This drum raises and lowers a sensor box on two 2 mm steel ropes, through 1500 mm. About 85 N hangs on them, and one rope may briefly carry it all. The ropes must always leave at the same two places, or they foul the column below.

Take the inner face of the first bracket as zero along the shaft; the second bracket's face is at 121. The shaft between them is a 12 mm hexagon. A fixed bronze nut, 24 mm thread with 3 mm pitch, fills 25 to 37. The ropes leave at 64 and 91, and hang 34.5 mm from the shaft's axis. A fixed guard lies round the lower half of the wound part with a bore of 72.6 mm. Above the axis its sides stand straight, 72.6 mm apart, up to the flat main plate, which is 37 mm over the axis. A slack rope must not climb out of place in there.

Each rope arrives with a swaged stop, 4.5 mm in diameter and length, and must be replaceable without tools at the drum. We build 200 a year.

Since the ropes may not wander, the drum has to. It slides on the hexagon, and a 24 mm screw turned on its end runs in the fixed nut, 3 mm a turn. The rope groove has the same 3 mm pitch, so each rope leaves at a fixed point. The stroke takes 1500/(π × 69) = 6.9 turns and shifts the drum 21 mm, which fits between the brackets.

The barrel is 70 mm across with a groove 1.5 mm deep, which puts the rope's centre at 34.5 mm. Below the axis only 1.3 mm is left to the guard, less than a rope's thickness. Above it the plate and the guard's straight sides alone would leave 2 mm at the crown, a full rope's thickness, and up to 16.8 mm in the corners beside, and a slack rope could climb over a ridge there. So I have asked the designers of guard and plate for a saddle under the main plate, as long as the guard, which fills both corners and carries the 72.6 mm bore on over the drum. It is 72.2 mm wide, so that the guard slides on over it from below, 0.7 mm thick at the crown and 0.5 mm at its lower edges, 7 mm above the axis. It goes on before the drum, with countersunk screws through the plate into its thick corners. Over the 70 mm barrel it leaves the same 1.3 mm, and just under its edges the guard's sides leave √(36.3² + 7²) − 35 = 1.97 mm at the most, so nowhere is there room for a rope to cross a ridge.

I turn it from 6061-T6. The hexagon bore is broached, and the other end is hollowed to 58 mm, with 4.5 mm of wall under the groove. Keyholes through that wall take the stops: in at the 5.2 mm eye, then along a 2.6 mm slot. Both ends are chamfered 1.6 mm, deeper than the groove, so its ridge runs out blunt.

The part in build123d (millimetres):

```python
"""Rope drum. Slides on the hexagon shaft; the screw at its end shifts it one groove a turn, so that the ropes always leave at one place.
z = 0 is the barrel's end at the screw, which stands at 61 along the shaft when the box is up; z points to the second bracket.
DRUM_Y and ROPE_Y count from 79 along the shaft."""

import math
from build123d import *

DRUM_D = 70
DRUM_L = 59
DRUM_Y = -18
DRUM_PITCH = 3
DRUM_GROOVE, DRUM_ROOT, DRUM_FLANKS, DRUM_HOLLOW = 1.5, 1.4, 40, (58, 37)  # the rope lies on floor and flanks, three quarters sunk
DRUM_SCREW, DRUM_SCREW_L, HEX_AF = 24, 37, 12
DRUM_CHAMFER = 1.6  # at both ends, to under the groove's floor, so that its ridge runs out blunt
ROPE_Y = (-15, 12)
ROPE_TURNS = 8.5
KEYHOLE = (5.2, 2.6, 5)
LEAD_IN = 0.4
X = Vector(1, 0, 0)
UP = (Align.CENTER, Align.CENTER, Align.MIN)
CUT = Mode.SUBTRACT


def frame(point, way, x=None):
    """A place whose z points along way."""
    return Plane(Vector(point), x_dir=x, z_dir=way).location


def pins(points, way, d, length, mode=Mode.ADD):
    with Locations(*[frame(p, way) for p in points]):
        Cylinder(d / 2, length, align=UP, mode=mode)


def holes(points, way, d, depth, sink=None, counterbore=None):
    """Holes from the points along way; sink is a countersink's diameter, counterbore a (diameter, depth). A bearing's seat gets a lead-in."""
    pins(points, way, d, depth, CUT)
    if counterbore:
        pins(points, way, *counterbore, CUT)
        d, sink = counterbore[0], counterbore[0] + 2 * LEAD_IN if counterbore[0] > 20 and counterbore[1] > 2 else None
    if sink:
        with Locations(*[frame(p, way) for p in points]):
            Cone(sink / 2, d / 2, (sink - d) / 2, align=UP, mode=CUT)


def outline(points, plane=Plane.XY):
    """A closed sketch through (u, v) or (u, v, corner radius)."""
    with BuildSketch() as shape:
        Polygon(*[p[:2] for p in points], align=None)
        for p in points:
            if len(p) > 2 and p[2]:
                fillet(shape.vertices().sort_by_distance((p[0], p[1], 0))[0], p[2])
    face = shape.faces()[0]
    return plane * (face if face.normal_at().Z > 0 else -face)


def turned(outside, inside=(), edge=0.4):
    """Half section of a round piece on z from (diameter, from, to) steps, its outer corners chamfered."""
    points = [(d / 2, z) for d, a, b in outside for z in (a, b)]
    points += [(d / 2, z) for d, a, b in inside[::-1] for z in (b, a)] or [(0, outside[-1][2]), (0, outside[0][1])]
    path, broken = [Vector(*p) for p in points], []
    for a, p, b in zip([path[-1], *path], path, [*path[1:], path[0]]):
        if edge and p.X and (p - a).cross(b - p).Z > 0 and min((p - a).length, (b - p).length) > 2.2 * edge:
            broken += [p + (a - p).normalized() * edge, p + (b - p).normalized() * edge]
        else:
            broken.append(p)
    return outline([(p.X, p.Y) for p in broken], Plane.XZ)


def end_chamfers(d, z0, z1, size):
    """Half sections of the chamfers at both ends of a round step."""
    return [outline([(d / 2, z), (d / 2 - size, z), (d / 2, z + way * size)], Plane.XZ) for z, way in ((z0, 1), (z1, -1))]


def slots(plane, points, long, wide, depth, turn=0):
    """Cuts round-ended slots from the plane along its normal."""
    with BuildSketch(plane) as shape:
        with Locations(*points):
            SlotOverall(long, wide, rotation=turn)
    extrude(shape.sketch, depth, mode=CUT)


def helical_groove(outer, depth, root, angle, lead, turns):
    """Cuts a right-hand groove that passes +x at z = 0, for each of the turns."""
    top = root / 2 + (depth + 0.2) * math.tan(math.radians(angle / 2))
    section = outline([(outer / 2 - depth, -root / 2), (outer / 2 + 0.2, -top), (outer / 2 + 0.2, top), (outer / 2 - depth, root / 2)], Plane.XZ)
    turn = Solid.sweep(section, Wire([Edge.make_helix(lead, lead, outer / 2)]), is_frenet=True)
    for k in turns:
        add(Pos(0, 0, k * lead) * turn, mode=CUT)


DRUM_HUB_END = DRUM_L - DRUM_HOLLOW[1]
ROPE_ENDS = [y - DRUM_Y + ROPE_TURNS * DRUM_PITCH for y in ROPE_Y]
KEYHOLE_DEPTH = (DRUM_D - DRUM_HOLLOW[0]) / 2 + 1.5


def drum_blank():
    return turned([(DRUM_SCREW, -DRUM_SCREW_L, -5), (DRUM_SCREW - 4.5, -5, 0), (DRUM_D, 0, DRUM_L)],
                  [(15, -DRUM_SCREW_L, -2), (HEX_AF + 0.1, -2, DRUM_HUB_END), (DRUM_HOLLOW[0], DRUM_HUB_END, DRUM_L)], edge=0) - end_chamfers(DRUM_D, 0, DRUM_L, DRUM_CHAMFER)


with BuildPart() as drum:
    revolve(drum_blank(), Axis.Z)
    helical_groove(DRUM_D, DRUM_GROOVE, DRUM_ROOT, DRUM_FLANKS, DRUM_PITCH, range(-1, DRUM_L // DRUM_PITCH + 2))
    with BuildSketch(Plane.XY.offset(-2)):
        RegularPolygon(HEX_AF / 2 + 0.05, 6, major_radius=False)
    extrude(amount=DRUM_HUB_END + 2, mode=CUT)
    eye, wide, long = KEYHOLE  # a rope's stop goes in at the eye, and the rope draws it under the slot
    holes([(-DRUM_D / 2, -long, z) for z in ROPE_ENDS], X, eye, KEYHOLE_DEPTH)
    slots(Plane.YZ.offset(-DRUM_D / 2), [(-long / 2, z) for z in ROPE_ENDS], long + wide, wide, KEYHOLE_DEPTH)

result = drum.part
```
